- Output member of a robot arm's joint: takes torque from the gear to the next link, and lets it be measured. 160 a year.
- z 0 is the joint's middle plane, on its axis.
- Torque: 47 N·m rated, 74 N·m peak.
- Gear ring: 76 mm outside diameter, seats at z 28. Six M3 screws on a 35 mm radius from 0°; two 3 mm locating pins on the same radius at 30° and 210°, their holes within 0.01 mm of place (a 0.02 mm zone), measured from the ring's pilot.
- The gear's flexing part, 63.5 mm in diameter, works inside from z 20 up.
- Output bearing: 66 mm outside, z 6–14. A lock ring, M68 x 0.75, holds it from below.
- Link: 82 mm bore, z 0.4–15, six radial M4 screws at z 9.2, from 30°. Above z 15 it narrows to a 79 mm bore.
- Strain gauge band: 210 mm long, 4 mm wide, wrapped once round. Bending of the arm must not disturb it.

Order along the axis does most of the work. The link is screwed on right outside the bearing, so bending goes straight from one to the other. Only torque travels on to the gear ring, and the gauges sit on that path.

There the wall thins to 1.1 mm over 5 mm of length, at 66.8 mm diameter, which the 210 mm band just encircles. At 47 N·m the shear is 47,000 / (2π x 32.85² x 1.1) = 6.3 MPa, a strain of about 230 millionths. At the peak it is 10 MPa, so 7075-T6 stays fully elastic.

The 64.6 mm bore clears the gear by 0.55 mm a side, of which its flexing takes about 0.3 mm. A short lip at z 14 stops the bearing.

At the peak each locating pin carries 74 / (2 x 0.035) = 1,057 N, about 80 MPa on the cup.

It is turned from tube, then clocked on the gear ring's pilot on the mill, where the pin holes are drilled small, milled to place with a 2.5 mm cutter to keep their 0.02 mm zone, and then reamed to size. A reamer alone would follow the drilled hole.

The part in build123d (millimetres):

```python
"""Large torque cup. All of the joint's torque passes through its thin web, under the strain gauges."""

import math
from types import SimpleNamespace as Sizes
from build123d import *

LEAD_IN = 0.3
SLIP = 0.02
TIGHT = 0.01
LARGE = Sizes(name="Large", skin=46, half=16, lip=44.6, fit=41, step=39.5, spigot=43.4, spigot_l=6, ring_screw=(4, 8), ring_screws=6, ring_screw_z=9.2,
              motor=Sizes(od=70, stack=10, length=20, gap=51, bore=40, rim=2), case=38.3, bearing="6803", roller=(50, 66, 8), roller_z=6, seal=(55, 61, 4), lock=68,
              spline=(76, 7), spline_z=28, spline_pcr=35, spline_screw=(3, 14), flex=31.75, boss=(10, 20), boss_z=18, boss_pcr=15, boss_screw=(4, 16), boss_dowel=(4, 16), clip=(14.3, 18.7), cup=32.3, cup_rim=39.2, web=(17, 22), wave=15, bore=11, slip_ring=33)
SMALL = Sizes(name="Small", skin=36, half=13, lip=34.6, fit=32, step=31.3, spigot=33.5, spigot_l=5, ring_screw=(3, 8), ring_screws=4, ring_screw_z=7.6,
              motor=Sizes(od=50, stack=8, length=16, gap=35, bore=26, rim=1.6), case=28.3, bearing="6801", roller=(40, 51, 5), roller_z=5, seal=(44, 48, 3), lock=53,
              spline=(60, 5.5), spline_z=22, spline_pcr=27, spline_screw=(2.5, 12), flex=21.7, boss=(6.5, 13), boss_z=13, boss_pcr=10, boss_screw=(3, 12), boss_dowel=(3, 12), clip=(10.5, 14.1), cup=23.3, cup_rim=31, web=(13, 17), wave=11, bore=8.8, slip_ring=24)
WALL_Z = -4
SHIELD_T = 7
BOARD_RIM = 4
NIP, SPLINE_DOWEL = 0.05, (3, 10)  # NIP belongs to the clamp on the bearing's inner ring, and doesn't shape the cup; the locating pins are 3 x 10
for size in (LARGE, SMALL):
    size.stack_z = WALL_Z - 1 - (size.motor.length + size.motor.stack) / 2  # rear face of the laminations
    size.shield_z = WALL_Z - size.motor.length - 3
    size.board_z = size.shield_z - SHIELD_T - BOARD_RIM
    size.roller_top = size.roller_z + size.roller[2]
    size.cover_z = size.spline_z + size.spline[1]
    size.nose_z = size.roller_top - 1 - NIP  # the housing's front face
    size.hub_z = (size.spline_z - 1.4, size.cover_z - 2.7)  # the wave generator's hub


def polar(r, angle, centre=(0, 0)):
    return centre[0] + r * math.cos(math.radians(angle)), centre[1] + r * math.sin(math.radians(angle))


def circle_of(r, count, start=0):
    return [polar(r, start + k * 360 / count) for k in range(count)]


def section(corners, edge=LEAD_IN):
    """Half section (radius, z) of a round piece, each outside corner broken for a lead-in."""
    turning = sum(a[0] * b[1] - b[0] * a[1] for a, b in zip(corners, corners[1:] + corners[:1]))
    points = []
    for k, here in enumerate(corners):
        p = Vector(*here)
        back, on = Vector(*corners[k - 1]) - p, Vector(*corners[(k + 1) % len(corners)]) - p
        if edge and here[0] and on.cross(back).Z * turning > 0 and abs(back.normalized().dot(on.normalized())) < 0.1 and min(back.length, on.length) > 2.2 * edge:
            points += [p + back.normalized() * edge, p + on.normalized() * edge]
        else:
            points.append(p)
    return Plane.XZ * Face(Wire.make_polygon(points))


def on_face(z, spots, up=True):
    """Places on the face at z, their own z pointing out of it."""
    return [Pos(x, y, z) * Rot(0 if up else 180, 0, 0) for x, y in spots]


def on_rim(r, z, count, start=0):
    return [Rot(0, 0, start + k * 360 / count) * Pos(r, 0, z) * Rot(0, 90, 0) for k in range(count)]


def bore_at(places, steps):
    """Cuts a hole of these (radius, depth) steps at each place."""
    tool = Solid.revolve(section([(0, -steps[0][1]), *((r, -depth) for r, depth in steps), *([(0, -steps[-1][1])] if steps[-1][0] else [])], 0), 360, Axis.Z)
    add([at * tool for at in places], mode=Mode.SUBTRACT)


def holes(places, d, depth, blind=False):
    bore_at(places, [(d / 2, -0.5), (d / 2, depth), *([(0, depth + 0.3 * d)] if blind else [])])


def ring_screws(size, r, z):
    return on_rim(r, z, size.ring_screws, 180 / size.ring_screws)


def spline_dowels(size):
    return circle_of(size.spline_pcr, 2, 30)


def cup_section(size):
    outer, web = size.roller[1] / 2, size.cup + 1.1
    shoulder = [(size.cup, size.roller_top + 2), (outer - 2.3, size.roller_top + 2), (outer - 2.3, size.roller_top)] if size.cup > outer - 2 else [(size.cup, size.roller_top)]  # for the output bearing
    return [(size.lock / 2, 1), (size.fit - SLIP, 1), (size.fit - SLIP, size.half - 1), (size.cup_rim, size.half - 1), (size.cup_rim, size.web[0]), (web, size.web[0]), (web, size.web[1]), (size.cup_rim, size.web[1]),
            (size.cup_rim, size.spline_z + 1.2), (size.spline[0] / 2 + SLIP, size.spline_z + 1.2), (size.spline[0] / 2 + SLIP, size.spline_z), (size.cup, size.spline_z), *shoulder, (outer, size.roller_top),
            (outer, size.roller_z + 0.2), (size.lock / 2 + 0.2, size.roller_z + 0.2), (size.lock / 2 + 0.2, size.roller_z - 1.1), (size.lock / 2, size.roller_z - 1.1)]


size = LARGE

with BuildPart() as cup:
    revolve(section(cup_section(size)), Axis.Z)
    holes(on_face(size.spline_z, circle_of(size.spline_pcr, 6)), size.spline_screw[0], size.spline_z - size.web[1] + 0.1)
    holes(on_face(size.spline_z, spline_dowels(size)), SPLINE_DOWEL[0] - 2 * TIGHT, size.spline_z - size.web[1] + 0.1)
    holes(ring_screws(size, size.fit, size.ring_screw_z), size.ring_screw[0], size.fit - size.roller[1] / 2 + 1)

result = cup.part
```
